Across the top of a robot's frame, one part must carry both arms and the neck. Datum: robot's middle; x back, y right, in mm.
- Four posts below, at x ±42, y ±58, with M5 threads.
- Neck housing on top, in the middle: 46 mm spigot, four M4 threads at radius 28, at 45°.
- Neck servo on top: axis at x 49.7, y -15.2; a 26 mm hub passes down; M3 threads at x 38.7 and 60.7, y 6.8 and 22.8.
- An arm drive hangs below each end: M6 threads at x ±24, y ±162.5; 4 mm dowels at x ±10, y ±146.
- Body shells are screwed on from above with M4 at x ±25, y ±142.
- Each arm loads it with 127 N at y ±245, 14 N m about x and 18 N m about y.
- Shells leave room to y ±175. 20 a year.

Everything here mounts on two parallel faces, so I use a flat plate, 8 mm thick, laser-cut from 6061-T6. Small holes are drilled, tapped or reamed. One plate also places both arms and the neck relative to each other without adjustment.

The arms of the plate are 80 mm wide, enough for the drives' screws. A 44 mm window in each takes out 40 g and leaves two strips of 18 mm. There the moment is 14 + 127 x 0.157 = 34 N m, or 88 MPa. The 18 N m twist bends the strips in opposite directions and adds about 33. The sum is under half of the alloy's yield.

The middle is wider at the back, to x 74, because the servo's screws lie there. The 46.3 mm hole centres the neck. Dowel holes of 4.05 mm let the fitter lift an arm into place and hold it true while the screws go in from above.

The part in OpenSCAD (millimetres):

```openscad
// Shoulder beam.

$fn = 96;

PLATE_T = 8;
POST = 20;
POSTS = [42, 58];
TRAY_X = POSTS[0] + POST / 2;
TOP_SCREWS = [25, 142];
BLOCK_Y = [134, 172];
BLOCK_HALF = 36;
BLOCK_SCREWS = [24, 162.5];
BLOCK_DOWELS = [10, 146];
SERVO_SCREWS = [[11, 22], [11, 38]];
NECK_BOLTS = 28;
NECK_SPIGOT = 46;
PAN_MODULE = 1;
PAN_TEETH = [64, 40];
PAN_ANGLE = -17;
PAN_CENTRES = PAN_MODULE * (PAN_TEETH[0] + PAN_TEETH[1]) / 2;
BOTH = [-1, 1];
CLEAR = [[2.5, 2.9], [3, 3.4], [4, 4.5], [5, 5.5], [6, 6.6], [8, 9]];
eps = 0.01;

function polar(radius, angles) = [for (a = angles) radius * [cos(a), sin(a)]];

function four(p) = [for (i = BOTH, j = BOTH) [i * p[0], j * p[1]]];

function unit(v) = v / norm(v);

// The arc that rounds corner p, between its neighbours before and after.
function corner_arc(before, p, after, r) =
    let (
        u = unit(before - p),
        v = unit(after - p),
        half = acos(u * v) / 2,
        centre = p + unit(u + v) * r / sin(half),
        start = p + u * r / tan(half) - centre,
        turn = sign(v[0] * u[1] - v[1] * u[0]) * (180 - 2 * half),
        first = atan2(start[1], start[0]),
        steps = ceil(abs(turn) * $fn / 360)
    )
    [for (k = [0:steps]) centre + r * [cos(first + turn * k / steps), sin(first + turn * k / steps)]];

// A face from its corners [a, b, radius].
module outline(corners) {
    n = len(corners);
    points = [for (c = corners) [c[0], c[1]]];
    polygon([
        for (k = [0:n - 1])
            each corner_arc(points[(k + n - 1) % n], points[k], points[(k + 1) % n], corners[k][2])
    ]);
}

module oblong(a0, a1, b0, b1, r) {
    translate([a0 + r, b0 + r])
        offset(r = r)
            square([a1 - a0 - 2 * r, b1 - b0 - 2 * r]);
}

module holes(d, points) {
    for (p = points)
        translate([p[0], p[1], -eps])
            cylinder(d = d, h = PLATE_T + 2 * eps);
}

function square_bolts(radius) = polar(radius, [45, 135, 225, 315]);

PAN_SERVO = polar(PAN_CENTRES, [PAN_ANGLE])[0];
PAN_SERVO_SCREWS = [for (p = SERVO_SCREWS, s = BOTH) PAN_SERVO + [s * p[0], p[1]]];

end = BLOCK_Y[1] - 1;
wide = TRAY_X + 3;
narrow = BLOCK_HALF + 4;
waist = POSTS[1] + 12;

difference() {
    linear_extrude(PLATE_T)
        outline([
            [-narrow, -end, 6], [narrow, -end, 6],
            [narrow, -waist - 14, 10], [74, -waist + 14, 10],
            [74, waist - 14, 10], [narrow, waist + 14, 10],
            [narrow, end, 6], [-narrow, end, 6],
            [-narrow, waist + 14, 10], [-wide, waist, 8],
            [-wide, -waist, 8], [-narrow, -waist - 14, 10]
        ]);
    for (s = BOTH)
        translate([0, 0, -eps])
            linear_extrude(PLATE_T + 2 * eps)
                oblong(-22, 22, s * 100 - 22, s * 100 + 22, 10);
    holes(NECK_SPIGOT + 0.3, [[0, 0]]);
    holes(28, [PAN_SERVO]);
    holes(lookup(4, CLEAR), square_bolts(NECK_BOLTS));
    holes(lookup(3, CLEAR), PAN_SERVO_SCREWS);
    holes(lookup(5, CLEAR), four(POSTS));
    holes(lookup(6, CLEAR), four(BLOCK_SCREWS));
    holes(4.05, four(BLOCK_DOWELS));
    holes(4, four(TOP_SCREWS));
}
```
